A sensor's screened cable, 5 mm across with a PVC jacket, gets pulled, pushed and twisted with up to 30 N, and none of that may reach the plug inside. The part that grips it rests against two bosses in an aluminium cover, with M2 threads 9 either side of the cable's axis, and also passes the shield's earth from a solder tag to the cover. A rubber grommet begins 3.7 beyond the bosses' faces. It is fitted over the cable before the plug, indoors at 0 to 60 °C, 50,000 times a year.

Gripping the jacket calls for a metal that can be drawn into a tube and then squeezed without cracking, and the earth path needs a conductor. Brass C260 strip, 0.8 thick, does both. The ring is blanked, drawn and pierced in press tools.

It starts as an eyelet with a 5.2 bore that slides over the jacket. The tube rises 3.7 above the brim and ends at the grommet. Its last 2.5 is crimped to a hexagon 4.2 across flats inside, which cuts the jacket's area from 19.6 to 15.3 mm², so it grips on six sides and resists twist.

Two ears with 2.2 holes, 18 apart, press on the bosses in a straight pull, 15 N each, so the screws are loaded only by a push or twist. The drawn radius at the bore's entry leaves no sharp edge against the cable.

The model, in build123d:

```python
"""Crimp ring. z = 0 is the brim's face away from the bosses, whose faces lie at z = 0.8; the tube rises toward the grommet."""

from build123d import *

SCREW_HOLE = 2.2
RING_BORE, RING_T, RING_L, RING_BEND = 5.2, 0.8, 4.5, 0.5  # a drawn eyelet
BRIM_D = 11
EAR_D = 5.4
EAR_SPAN = 18
CRIMP_FLATS, CRIMP_BORE, CRIMP_L = 5.9, 4.2, 2.5  # hexagon, as crimped into the jacket
UP = (Align.CENTER, Align.CENTER, Align.MIN)


def circle_at(piece, r, z):
    return piece.edges().filter_by(GeomType.CIRCLE).sort_by_distance((r, 0, z))[0]


EARS = [(0, side * EAR_SPAN / 2) for side in (1, -1)]


def eyelet():
    """The crimp ring as drawn and pierced."""
    with BuildPart() as ring:
        with BuildSketch() as brim:
            Circle(BRIM_D / 2)
            SlotCenterToCenter(EAR_SPAN, EAR_D, rotation=90)
            fillet([v for v in brim.vertices() if 0.1 < abs(v.Y) < BRIM_D / 2], EAR_D / 2)
            with Locations(*EARS):
                Circle(SCREW_HOLE / 2, mode=Mode.SUBTRACT)
        extrude(amount=RING_T)
        Cylinder(RING_BORE / 2 + RING_T, RING_L, align=UP)
        fillet(circle_at(ring, RING_BORE / 2 + RING_T, RING_T), RING_BEND)
        Hole(RING_BORE / 2)
        fillet(circle_at(ring, RING_BORE / 2, 0), RING_BEND + RING_T)
    return ring.part


root, crimp = Plane.XY.offset(RING_T + RING_BEND), Plane.XY.offset(RING_L - CRIMP_L)
with BuildPart() as ring:
    add(eyelet())
    split(bisect_by=root, keep=Keep.BOTTOM)
    for drawn, flats, mode in ((RING_BORE + 2 * RING_T, CRIMP_FLATS, Mode.ADD), (RING_BORE, CRIMP_BORE, Mode.SUBTRACT)):
        with BuildSketch(root):
            Circle(drawn / 2)
        with BuildSketch(crimp) as hexagon:
            RegularPolygon(flats / 2, 6, major_radius=False)
        loft(mode=mode)
        extrude(hexagon.sketch, amount=CRIMP_L, mode=mode)

result = ring.part
```
